- Bottom roller that presses a rubber track to the floor under a tank vehicle of 454 kg with a 109 kg payload.
- Runs on a fixed 17 mm stainless axle between side plates 104 mm apart.
- The axle's centre is 25 mm above the track's inner face.
- Two guide ridges stand up from the track, each 8 wide and 9 high, centred 16 mm either side of the middle. The roller must let them pass.
- Load: on rough ground assume one roller carries everything, 5.5 kN. The track runs at 0.3 m/s.
- Abrasive sludge all round, no greasing.
- 16 a year.

Sealed bearings in every roller would add seals to watch, and the surface speed at the axle is only 0.3 × 8.5 / 25 = 0.1 m/s. A plain plastic roller can run straight on the stainless axle, wet and without grease. Acetal turns cleanly and takes up little water.

Even with all 5.5 kN on one roller, the pressure on 17 × 103.4 mm is 3.1 MPa.

The outside is 50 mm, which the axle's height sets. The length of 103.4 mm leaves 0.3 mm to each side plate, so the plates guide the roller and no washers are needed. The middle 44 mm is turned down to 30 mm across: that clears the ridges by 1 mm at their tops and 2 mm at their outer sides, and leaves a 6.4 mm wall round the bore. The bore is 17.2 mm, for free running.

The model, in FreeCAD:

```python
"""Roller."""

import math

import FreeCAD as App
import Part
from FreeCAD import Vector

GAP = 104  # between the side plates
RIDGE_Y = 16
RIDGE_W = 8
RIDGE_H = 9
ROLLER_R = 25
AXLE_D = 17


def eased(corners):
    """A turned outline (r, z); a third number chamfers that corner."""
    out = []
    for before, corner, after in zip([corners[-1], *corners], corners, [*corners[1:], corners[0]]):
        if len(corner) == 2:
            out.append(corner)
            continue
        for other in (before, after):
            share = corner[2] / math.hypot(other[0] - corner[0], other[1] - corner[1])
            out.append((corner[0] + (other[0] - corner[0]) * share, corner[1] + (other[1] - corner[1]) * share))
    return out


def half_section(corners):
    points = [Vector(r, 0, z) for r, z in eased(corners)]
    return Part.Face(Part.makePolygon([*points, points[0]]))


def both_ends(corners):
    """A turned outline that is alike at both ends, from its upper half."""
    return [*corners, *[(r, -z, *rest) for r, z, *rest in reversed(corners)]]


CHANNEL = RIDGE_Y + RIDGE_W / 2 + 2  # wheels are relieved this far for the guide ridges
ROLLER = both_ends([(ROLLER_R - RIDGE_H - 1, CHANNEL), (ROLLER_R, CHANNEL), (ROLLER_R, GAP / 2 - 0.3, 1), (AXLE_D / 2 + 0.1, GAP / 2 - 0.3, 0.5)])

roller = half_section(ROLLER).revolve(Vector(0, 0, 0), Vector(0, 0, 1), 360)

result = roller
Part.show(result)
```
